This is the body of a three-finger robot gripper: it hangs from the robot and carries an air cylinder above a moving disc. Heights are down from the mounting face.
- Robot: ring adapter with a spigot that enters the body's 81 mm bore with play, three M4 screws on a 94 mm circle at -30, 90 and 210°.
- Cylinder: seat at 73; nose 18 × 5 mm; two M5 screws 35 mm apart on the 60° line; push 188 N. Side port at 150°, 64.5 down; its tube bends up at 18 mm radius.
- Disc: 71 mm across, with three notches 10 mm wide and in to radius 26.5, in line with the M4s; fitted from below. Its 24 mm hub top must be stopped at 88.2.
- Stop screw: M8x1 at radius 20.5, -58°, in a 12.7 mm brass insert for a 9.6 mm hole; lock nut on top at 71.
- Floor plate: top face at 124, 72 mm pilot, three M3 screws at radius 31.5, in line with the M4s.
- Linkages, 21 mm wide, swing out at -90, 30 and 150° on 3 × 20 mm pivot pins in the floor plate, 33 mm out and 126 down. The pins go in sideways once the floor is on, each from its anticlockwise side seen from above.
- Dry hall; 100 a year.

The body has to join robot, cylinder and floor while leaving three sides open. At 100 a year a mould doesn't pay, so it is sintered in PA12, upright, with mounting face and deck in the layers.

It is a cup on three pillars, each taking 188 / 3 = 63 N. Windows 66° wide pass the linkages below and the side tube above. The bottom bore is 72.4 mm and the disc's 10 mm notches pass the 8.5 mm feet with 0.75 mm a side, so the 71 mm disc goes in from below.

The deck is 3 mm thick in the middle, stiffened by three 2 mm ribs that run into a 23 mm hub; the hub's end at 88.2 is the disc's hard stop. The stop screw's insert sits in a straight 9.6 mm hole, flush with its boss, so the lock nut bears on brass.

Channels down the pillars let the M4 screws in from below, under 4.5 mm of material. Feet inside the pillars hold the M3 inserts.

The model, in build123d:

```python
"""Housing."""

import math
from build123d import *

FINGER_ANGLES = (-90, 30, 150)
PILLAR_ANGLE = 60  # from a finger to the next pillar
LEAD = 0.4  # lead-in chamfers
SEAT_PLAY = 0.2  # a side, round the cylinder's nose
INSERT_OVER = 1  # a heat-set insert over its thread
PAST = 5  # how far a cut runs past the work
TOP_R, STRAIGHT_Z = 52, -8
BOTTOM_R, BOTTOM_Z = 38, -129
RING_R, JAMB_R = 40.5, 41.2
MOUNT_PCD, MOUNT_HOLE = 94, 4.5  # ISO 273 medium, for M4 socket screws
MOUNT_SPOT_D = 9.6  # a flat seat for their ISO 7089 washers
WINDOW_ANGLE, WINDOW_CORNER = 66, 3
UPPER_WINDOW_Z, SILL_Z = -32, -75
LOWER_WINDOW_Z, LOWER_CORNER = -95, 1.5
POCKET_Z, POCKET_R, POCKET_BLEND = -6.5, 49.6, 4
SKIRT_TOP_R, SKIRT_BOTTOM_R = 45.5, 43
CHANNEL_ANGLE, CHANNEL_Z, CHANNEL_BLEND = 40, -4.5, 1.2
CHANNEL_TOP_R, CHANNEL_BOTTOM_R, CHANNEL_KNEE_Z = 43, 38.5, -35
DECK_Z, DECK_FLAT_R, DECK_R = -73, 15, 39
DOME_R = 38
DECK_UNDER_Z, DECK_EDGE_Z, DECK_EDGE_R, DECK_ROOM_R = -76, -77.5, 33, 39.8
BOSS_Z = -82  # underside of the deck's ribs and bosses
DECK_RIB, DECK_HUB_D = 2, 23
WAIST_R, WAIST_Z = 38.8, -100
SPARE_HOLE, SPARE_R, SPARE_ANGLE = 10, 24.5, 0
EDGE_R = 0.6
FLOOR_Z, FLOOR_R, FLOOR_BORE_R = -124, 37.5, 36.2
FOOT_R, FOOT_D, FOOT_H, FOOT_HOLE_L, FOOT_ROUND = 31.5, 8.5, 7.5, 6, 2
FLOOR_SCREW = 3
LOBE_D = 11
FLANGE_PITCH = 35
FLANGE_SCREW = 5
CYLINDER_ANGLE = 60  # the side port looks through the left window
NOSE_D = 18
STOP_R, STOP_ANGLE = 20.5, -58
STOP_BOSS_D, STOP_BOSS_Z = 12, -71
STOP_HUB_D = 16
STOP_INSERT_D = 9.6
STOP_INSERT_L = 12.7
PIVOT = (33, -126)
LEVER = (14.7, 5.2)  # the link's pin on the holder, from the pivot
LINK_L, DISC_PIN_R = 18, 34
SPREAD = 17.5  # the fingers' lean when open
STOP_TRAVEL = 6
PIN_WAY = 3.6  # the groove along which a pin comes to its hole
PIVOT_EYE_R = 3.2
HUB_Z = 8.5


def turned(point, angle):
    """A point of a plane, turned about the origin."""
    return tuple(Vector(*point).rotate(Axis.Z, angle))[:2]


def polar(radius, angle):
    return turned((radius, 0), angle)


ELBOW = tuple(a + b for a, b in zip(PIVOT, turned(LEVER, SPREAD)))
DISC_Z = ELBOW[1] + math.sqrt(LINK_L**2 - (ELBOW[0] - DISC_PIN_R) ** 2)
DECK_HUB_Z = DISC_Z + STOP_TRAVEL + HUB_Z
PILLAR_ANGLES = [angle + PILLAR_ANGLE for angle in FINGER_ANGLES]
STOP_AT = polar(STOP_R, STOP_ANGLE)
STOP_INSERT_Z = STOP_BOSS_Z - STOP_INSERT_L
FLANGE_HOLES = [polar(side * FLANGE_PITCH / 2, CYLINDER_ANGLE) for side in (1, -1)]
FOOT_HOLES = [polar(FOOT_R, angle) for angle in PILLAR_ANGLES]
ON_BASE = (Align.CENTER, Align.CENTER, Align.MIN)
HANGING = (Align.CENTER, Align.CENTER, Align.MAX)


def revolved(*corners):
    """A ring or shaft about z through (radius, height) corners."""
    with BuildPart() as ring:
        with BuildSketch(Plane.XZ):
            Polygon(*corners, align=None)
        revolve(axis=Axis.Z)
    return ring.part


def bore(diameter, mouth, end, lead=LEAD, blind=False):
    """The room of a hole along z, with a lead-in at each mouth."""
    r, step = diameter / 2, math.copysign(lead, end - mouth)
    far = [(r, end)] if blind else [(r, end - step), (r + lead, end)]
    return revolved((0, mouth), (r + lead, mouth), (r, mouth + step), *far, (0, end))


def sector(outline, angle):
    """An upright outline swept through an angle, evenly about x."""
    with BuildPart() as swept:
        revolve(outline.rotate(Axis.Z, -angle / 2), axis=Axis.Z, revolution_arc=angle)
    return swept.part


def upright(*corners):
    with BuildSketch(Plane.XZ) as outline:
        Polygon(*corners, align=None)
    return outline.sketch


def radial_edges(shape):
    return shape.edges().filter_by(GeomType.LINE).filter_by(lambda e: abs((e % 0).Z) < 1e-6)


def window(top, bottom, corner, inside):
    """A window's room, with radial jambs and round corners."""
    with BuildPart() as room:
        add(sector(upright((inside, top), (TOP_R + PAST, top), (TOP_R + PAST, bottom), (inside, bottom)), WINDOW_ANGLE))
        fillet(radial_edges(room), corner)
    return room.part


def band_pocket():
    """The room behind the top band, from pillar to pillar."""
    low = UPPER_WINDOW_Z - 2 * WINDOW_CORNER
    with BuildPart() as room:
        add(sector(upright((RING_R - PAST, POCKET_Z), (POCKET_R, POCKET_Z), (POCKET_R, low), (RING_R - PAST, low)), WINDOW_ANGLE))
        fillet(room.edges().filter_by(Axis.Z).group_by(Axis.X)[-1], POCKET_BLEND)
        fillet(room.faces().sort_by(Axis.Z)[-1].edges().sort_by_distance((0, 0, POCKET_Z))[1:], LOWER_CORNER)
    return room.part


def channel():
    """The channel down a pillar, along which a mounting screw and its key go in."""
    end = BOTTOM_Z - 1
    with BuildSketch(Plane.XZ) as outline:
        with BuildLine():
            Polyline((CHANNEL_BOTTOM_R, end), (TOP_R + PAST, end), (TOP_R + PAST, CHANNEL_Z), (CHANNEL_TOP_R, CHANNEL_Z), (CHANNEL_TOP_R, CHANNEL_KNEE_Z))
            TangentArc((CHANNEL_TOP_R, CHANNEL_KNEE_Z), (CHANNEL_BOTTOM_R, end), tangent=(0, -1))
        make_face()
    with BuildPart() as room:
        add(sector(outline.sketch, CHANNEL_ANGLE))
        fillet(radial_edges(room).group_by(Axis.Z)[-1], WINDOW_CORNER)
        bed = room.edges().filter_by(lambda e: math.hypot((e @ 0.5).X, (e @ 0.5).Y) < CHANNEL_TOP_R + LEAD)
        fillet(bed.filter_by(lambda e: all(abs((e @ 0.5).Z - z) > LEAD for z in (end, CHANNEL_KNEE_Z))), CHANNEL_BLEND)
    return room.part


with BuildPart() as housing:
    # The cup and its domed deck
    with BuildSketch(Plane.XZ):
        with BuildLine():
            ThreePointArc((DECK_R, SILL_Z), (JAMB_R, UPPER_WINDOW_Z), (RING_R, 0))
            Polyline((RING_R, 0), (TOP_R, 0), (TOP_R, STRAIGHT_Z))
            TangentArc((TOP_R, STRAIGHT_Z), (BOTTOM_R, BOTTOM_Z), tangent=(0, -1))
            Polyline((BOTTOM_R, BOTTOM_Z), (FLOOR_BORE_R + LEAD, BOTTOM_Z), (FLOOR_BORE_R, BOTTOM_Z + LEAD), (FLOOR_BORE_R, FLOOR_Z), (WAIST_R, WAIST_Z), (DECK_ROOM_R, DECK_EDGE_Z),
                     (DECK_EDGE_R, DECK_EDGE_Z), (DECK_FLAT_R, DECK_UNDER_Z), (0, DECK_UNDER_Z), (0, DECK_Z), (DECK_FLAT_R, DECK_Z))
            Spline((DECK_FLAT_R, DECK_Z), (DOME_R, SILL_Z), tangents=((1, 0), (1, 0)))
            Line((DOME_R, SILL_Z), (DECK_R, SILL_Z))
        make_face()
    revolve(axis=Axis.Z)
    fillet(housing.faces().sort_by(Axis.Z)[-1].edges(), EDGE_R)

    # Windows, and the pockets that thin the two bands
    skirt = upright((FLOOR_BORE_R, DECK_EDGE_Z), (SKIRT_TOP_R, DECK_EDGE_Z), (SKIRT_BOTTOM_R, LOWER_WINDOW_Z), (SKIRT_BOTTOM_R, WAIST_Z), (FLOOR_BORE_R, WAIST_Z))
    with PolarLocations(0, 3, FINGER_ANGLES[0]):
        add(window(UPPER_WINDOW_Z, SILL_Z, WINDOW_CORNER, DOME_R + LEAD), mode=Mode.SUBTRACT)
        add(window(LOWER_WINDOW_Z, BOTTOM_Z - PAST, LOWER_CORNER, DECK_EDGE_R), mode=Mode.SUBTRACT)
        add(band_pocket(), mode=Mode.SUBTRACT)
        add(sector(skirt, WINDOW_ANGLE), mode=Mode.SUBTRACT)
    skin = housing.faces().sort_by(SortBy.AREA)[-1]
    frames = skin.edges().filter_by(lambda e: BOTTOM_Z + LEAD < (e @ 0.5).Z < STRAIGHT_Z - LEAD and abs((e @ 0.5).Y) > LEAD)
    fillet(frames, EDGE_R)

    # Channels and holes for the mounting screws
    with PolarLocations(0, 3, PILLAR_ANGLES[0]):
        add(channel(), mode=Mode.SUBTRACT)
    with PolarLocations(MOUNT_PCD / 2, 3, PILLAR_ANGLES[0]):
        add(bore(MOUNT_HOLE, 0, CHANNEL_Z, blind=True), mode=Mode.SUBTRACT)
        with Locations((0, 0, CHANNEL_Z)):
            Cylinder(MOUNT_SPOT_D / 2, 2 * CHANNEL_BLEND, align=HANGING, mode=Mode.SUBTRACT)

    # Hub, ribs and bosses under the deck; the hub stops the disc short of the linkage's dead centre
    with Locations((0, 0, DECK_HUB_Z)):
        Cylinder(DECK_HUB_D / 2, DECK_Z - DECK_HUB_Z, align=ON_BASE)
    with BuildSketch(Plane.XY.offset(BOSS_Z)):
        with PolarLocations(0, 3, PILLAR_ANGLES[0]):
            Rectangle(RING_R, DECK_RIB, align=(Align.MIN, Align.CENTER))
    extrude(amount=(SILL_Z + DECK_UNDER_Z) / 2 - BOSS_Z)
    with Locations((*STOP_AT, STOP_INSERT_Z)):
        Cylinder(STOP_HUB_D / 2, (SILL_Z + DECK_UNDER_Z) / 2 - STOP_INSERT_Z, align=ON_BASE)
    with BuildSketch(Plane.XY.offset(BOSS_Z)):
        with Locations(*FLANGE_HOLES):
            Circle(LOBE_D / 2)
    extrude(amount=DECK_Z - BOSS_Z)

    # Seats of the cylinder and the stop; the stop's insert goes in from below, pilot first, until it is flush with the boss, and the lock nut bears on its brass
    with Locations((*STOP_AT, SILL_Z)):
        Cylinder(STOP_BOSS_D / 2, STOP_BOSS_Z - SILL_Z, align=ON_BASE)
    add(bore(NOSE_D + 2 * SEAT_PLAY, DECK_Z, DECK_HUB_Z), mode=Mode.SUBTRACT)
    with Locations(*FLANGE_HOLES):
        add(bore(FLANGE_SCREW + INSERT_OVER, BOSS_Z, DECK_Z), mode=Mode.SUBTRACT)
    with Locations(STOP_AT):
        add(bore(STOP_INSERT_D, STOP_INSERT_Z, STOP_BOSS_Z), mode=Mode.SUBTRACT)
    with Locations((*polar(SPARE_R, SPARE_ANGLE), DECK_Z)):
        Cylinder(SPARE_HOLE / 2, DECK_Z - BOSS_Z, align=HANGING, mode=Mode.SUBTRACT)

    # Feet for the floor screws, and a way past each pillar for the pivot pin
    with BuildSketch(Plane.XY.offset(FLOOR_Z)):
        with PolarLocations(FOOT_R, 3, PILLAR_ANGLES[0]):
            Circle(FOOT_D / 2)
            Rectangle(FLOOR_R - FOOT_R, FOOT_D, align=(Align.MIN, Align.CENTER))
    extrude(amount=FOOT_H)
    tops = housing.faces().filter_by(Plane.XY).filter_by_position(Axis.Z, FLOOR_Z + FOOT_H - LEAD, FLOOR_Z + FOOT_H + LEAD)
    fillet(tops.edges().filter_by(lambda e: math.hypot((e @ 0.5).X, (e @ 0.5).Y) < FLOOR_BORE_R), FOOT_ROUND)
    with Locations(*FOOT_HOLES):
        add(bore(FLOOR_SCREW + INSERT_OVER, FLOOR_Z, FLOOR_Z + FOOT_HOLE_L, blind=True), mode=Mode.SUBTRACT)
    with PolarLocations(0, 3, FINGER_ANGLES[0]):
        with Locations((PIVOT[0], 0, PIVOT[1] + PIN_WAY / 2)):
            Box(PIN_WAY, FLOOR_R, PIVOT_EYE_R * 2, align=(Align.CENTER, Align.MIN, Align.MAX), mode=Mode.SUBTRACT)

result = housing.part
```
